The buyer of a handheld toy remote changes its two AAA cells through an opening in the back. This part closes it. Datum: the back face, z inward, origin midway between the sticks, mm.

- Fill a recess in the rear shell, 1.4 deep and 52.7 x 24.5 with 1.65 corners, centred at (0, -7). A 7.5 wide round-ended bay extends it to y 12.75.
- Along the edge at y -19.25 the shell has two pockets at x ±15, each 5.4 wide, from z 1.8 to 3.35 and 2 deep. Notches in front of them are open to the back.
- At (0, 9) there is a round seat, 7 across at z 3, with a pilot for a 2.2 x 9.5 screw; head 4.2 x 1.85.
- The cells come down to z 1.5.
- At x 16 on the recess's upper edge the shell has a nail notch, 6 wide and 2 deep, that reaches 0.6 under the cover, to lift it by.
- Keep two 12 g cells in place in a 1 m fall.
- Yearly need: 200,000.

Cells that must stay in after a fall call for positive holding at both edges, and a single screw keeps a battery change short. I mould the cover in ABS, 1.4 mm thick, so it lies flush and stays 0.1 mm clear of the largest cells. The gap round its edge is 0.15 mm.

Two tongues, 5 mm wide and 1.3 mm thick, reach 1.4 mm past the lower edge into the pockets. Their tips are bevelled underneath, because the cover goes in at a slant and then swings down.

At the other edge a round boss, 6.6 mm across, drops into the seat and reaches z 3. The extra depth lets the screw head sink below the surface in a 1.95 mm pocket and still leaves about 1 mm of plastic under it. The hole is 2.4 mm, so the screw bites only in the shell.

The part in CadQuery (millimetres):

```python
"""Battery cover."""

import math
import cadquery as cq

DRAFT = 1
TX_WALL = 1.8
TX_SCREW_D = 2.2
TX_HEAD_D = 4.2
TX_HEAD_H = 1.85
AAA_L = 44.3
CONTACT_T = 0.3
BUTTON_H = 0.7
SPRING_FITTED = 4
BAY_Y = -7
BAY_W = 21.4
BAY_WALL = 1.2
BAY_L = 2 * CONTACT_T + BUTTON_H + AAA_L + SPRING_FITTED
COVER_T = 1.4
COVER_L, COVER_W = BAY_L + 2 * BAY_WALL + 0.4, BAY_W + 2 * BAY_WALL + 0.4
COVER_SCREW_Y = 9
EAR_D = 6.6
EAR_H = 3
TONGUE_PITCH, TONGUE_W, TONGUE_L, TONGUE_T = 30, 5, 1.4, 1.3


def peg(d, tip, root, draft=DRAFT):
    """A round boss or core pin, d across at its tip and drafted wider toward its root."""
    root_r = d / 2 + abs(root - tip) * math.tan(math.radians(draft))
    return (
        cq.Workplane("XZ")
        .polyline([(0, tip), (d / 2, tip), (root_r, root), (0, root)])
        .close()
        .revolve(360, (0, 0, 0), (0, 1, 0))
    )


plate = (
    cq.Workplane("XY", origin=(0, BAY_Y, 0))
    .rect(COVER_L, COVER_W)
    .extrude(COVER_T)
    .edges("|Z")
    .fillet(1.5)
)
ear = (
    cq.Workplane("XY", origin=(0, COVER_SCREW_Y - 2, 0))
    .slot2D(4 + EAR_D + 0.6, EAR_D + 0.6, 90)
    .extrude(COVER_T)
)
screw_hole = (
    cq.Workplane("XY", origin=(0, COVER_SCREW_Y, 0))
    .circle(TX_SCREW_D / 2 + 0.1)
    .extrude(EAR_H)
)

cover = (
    plate.union(ear)
    .union(peg(EAR_D, EAR_H, COVER_T).translate((0, COVER_SCREW_Y, 0)))
    .cut(peg(TX_HEAD_D + 0.3, TX_HEAD_H + 0.1, 0).translate((0, COVER_SCREW_Y, 0)))
    .cut(screw_hole)
)

low, high = TX_WALL + 0.1, TX_WALL + TONGUE_T + 0.1
tongue = (
    cq.Workplane("YZ")
    .polyline([
        (1.4, COVER_T), (1.4, high), (-TONGUE_L, high), (-TONGUE_L, low + 0.3),
        (0.3 - TONGUE_L, low), (0, low), (0, COVER_T),
    ])
    .close()
    .extrude(TONGUE_W / 2, both=True)
)
for side in (-1, 1):
    cover = cover.union(tongue.translate((side * TONGUE_PITCH / 2, BAY_Y - COVER_W / 2, 0)))

result = cover
```
